- Shuts the top of a slewing hub, so that dust and glass splinters stay out of the bearing below.
- Datum: the slew axis, at the upper face of the plate it lies on.
- That plate has a 96 mm round mouth to cover, and two M6 threads 59 mm either side of the axis.
- Two upright plates stand along the other direction, with 102 mm between their faces.
- A fixed 32 mm spindle neck passes up through the middle while the hub turns round it. Its shoulder lies 16 mm below the datum.
- A 4 mm upright stay, 44 mm wide, is welded on top, 18.5 mm from the axis. It keeps a rotary air union from turning, so the load is small.
- 150 a year, in a dry hall.

The uprights decide the width. Between 102 mm of free gap and a 96 mm mouth, 100 mm leaves 1 mm of play at each upright and 2 mm of cover at each edge of the mouth. In the other direction there is room, so the cap is 136 mm long and carries its two 6.6 mm screw holes at 59 mm, well outside the mouth.

The centre hole is 35 mm, which keeps 1.5 mm all round the spindle neck. The two never rub, even if the cap shifts in its screw holes. Left open, this 1.5 mm ring would let dust and small splinters fall through to the bearing. So a felt ring, 31 mm in the bore, 50 mm outside and 5 mm thick, is glued under the hole and wipes the neck; it leaves 11 mm above the spindle's shoulder. It presses 0.5 mm onto the neck all round, and the cap can shift only 0.3 mm in its screw holes, so no gap opens. The felt goes on last, after welding and painting, because the stay's weld lies right above it and would char it. The corners have a 35 mm radius.

Flat S235 plate, laser-cut, gives the cap its shape without machining. The load would allow thinner sheet, but 4 mm matches the stay, so both can be cut from one sheet.

The part in CadQuery (millimetres):

```python
"""Hub cap. Shuts the bearing room"""

import cadquery as cq

SPINDLE_NECK_D = 32
HUB_CAP = (136, 100)
HUB_CAP_T = 4
HUB_CAP_SCREWS = [(-59, 0), (59, 0)]

result = (
    cq.Workplane("XY")
    .rect(*HUB_CAP)
    .extrude(HUB_CAP_T)
    .edges("|Z")
    .fillet(35)
    # a felt ring, 31 x 50 x 5, is glued under it and wipes the neck
    .cut(cq.Workplane("XY").circle(SPINDLE_NECK_D / 2 + 1.5).extrude(HUB_CAP_T))
    .cut(cq.Workplane("XY").pushPoints(HUB_CAP_SCREWS).circle(6.6 / 2).extrude(HUB_CAP_T))
)
```
